Each arm of a humanoid has two drives that twist it about its own length. This part joins a drive's output to the arm shell beyond it, in four places per robot: both upper arms and both forearms. Distances are from the output face.

- Drive output: centring bore 13, 3 deep; four M4 screws and two 4 mm dowels on a 22 circle.
- Shell: bore 58, ending at a step at 18. Three radial M4 screws at 8, a quarter turn apart; the free quarter differs between left and right arms.
- A 4 mm harness passes through the middle, in a 7 mm fitting.
- In the forearms a round circuit board of 54.5 lies at 18, on two M2 screws 24.8 from the axis.
- 15 N m, 45 at peak. 400 a year.

One design has to serve four places, so I give it every hole that any of them needs. It is a shallow cup, turned from 6061 and anodised.

A short pilot centres it in the drive, and a 6 mm floor is clamped on the output face. The two dowels carry the torque: 45 / (2 × 0.011) = 2050 N each, about 85 MPa on 4 by 6 mm of aluminium. A 7 mm bore takes the harness fitting.

The rim fills the shell's 58 bore for its full 18. Its wall is 7, which gives the radial M4 screws enough thread. Three of them share the peak at 45 / 0.029 / 3 = 520 N each. I tap four holes, so the same hub fits left and right arms, whichever quarter stays empty. The wall's end face is wide enough for the board's two M2 threads, set between the radial ones.

CAD program (FreeCAD, mm):

```python
"""Arm hub."""

import math
import FreeCAD as App
import Part
from FreeCAD import Vector

SLIP = 0.04
LEAD = 0.5  # lead-in chamfers
PITCH = {2: 0.4, 2.5: 0.45, 3: 0.5, 4: 0.7, 5: 0.8, 6: 1}
CLEARANCE = {2: 2.4, 2.5: 2.9, 3: 3.4, 4: 4.5, 5: 5.5, 6: 6.6}
Z = Vector(0, 0, 1)


def polar(r, angle, z=0):
    return Vector(r * math.cos(math.radians(angle)), r * math.sin(math.radians(angle)), z)


def circle_of(count, d, first=0, z=0):
    return [polar(d / 2, first + 360 * k / count, z) for k in range(count)]


def spin(profile):
    """Revolves a profile of (radius, z) about the z axis."""
    points = [Vector(r, 0, z) for r, z in profile]
    return Part.Face(Part.makePolygon(points + points[:1])).revolve(Vector(0, 0, 0), Z, 360)


def tapped(d, depth):
    """A tapped hole down from the origin, with its tap drill running on below the thread."""
    r = d / 2
    core = r - PITCH[d] / 2
    drilled_to = -depth - 2.2 * PITCH[d]
    return spin([(0, drilled_to - 0.36 * core), (core, drilled_to), (core, -depth), (r, -depth), (r, 0.3), (0, 0.3)])


OUT_SCREW, OUT_COUNT, OUT_CIRCLE = 4, 4, 22
BOARD_THICK = 1.6
HUB_D, HUB_LENGTH, HUB_FLOOR, HUB_SCREW_Z = 58, 18, 6, 8  # about a small drive's output
ARM_HUB = [(3.5, -2.5), (6.2, -2.5), (6.5 - SLIP / 2, -2.2), (6.5 - SLIP / 2, 0), (HUB_D / 2 - LEAD, 0), (HUB_D / 2 - SLIP / 2, LEAD), (HUB_D / 2 - SLIP / 2, HUB_LENGTH - LEAD), (HUB_D / 2 - LEAD, HUB_LENGTH),
           (22, HUB_LENGTH), (22, HUB_FLOOR), (3.5, HUB_FLOOR)]
HAND_BOARD_HOLES = [(0, 24.8), (0, -24.8)]

part = spin(ARM_HUB)

# Clearance holes for the output screws, and dowel holes between them
output_holes = [Part.makeCylinder(CLEARANCE[OUT_SCREW] / 2, HUB_FLOOR + 1, p)
                for p in circle_of(OUT_COUNT, OUT_CIRCLE, 45, -0.5)]
dowel_holes = [Part.makeCylinder(OUT_SCREW / 2, HUB_FLOOR + 1, p)
               for p in circle_of(OUT_COUNT // 2, OUT_CIRCLE, 90, -0.5)]
part = part.cut(output_holes + dowel_holes)

# Tapped holes right through the wall, looking outward
taps = []
for angle in (45, 135, 225, 315):
    tap = tapped(4, 7)
    outward = App.Rotation(Z, angle) * App.Rotation(Vector(0, 1, 0), 90)
    tap.Placement = App.Placement(polar(HUB_D / 2, angle, HUB_SCREW_Z), outward)
    taps.append(tap)

# Tapped holes for the hand board's screws, which run on past the screws' tips
for x, y in HAND_BOARD_HOLES:
    taps.append(tapped(2, 6 - BOARD_THICK + 1.5 * PITCH[2]).translated(Vector(x, y, HUB_LENGTH)))

result = part.cut(taps)
Part.show(result)
```
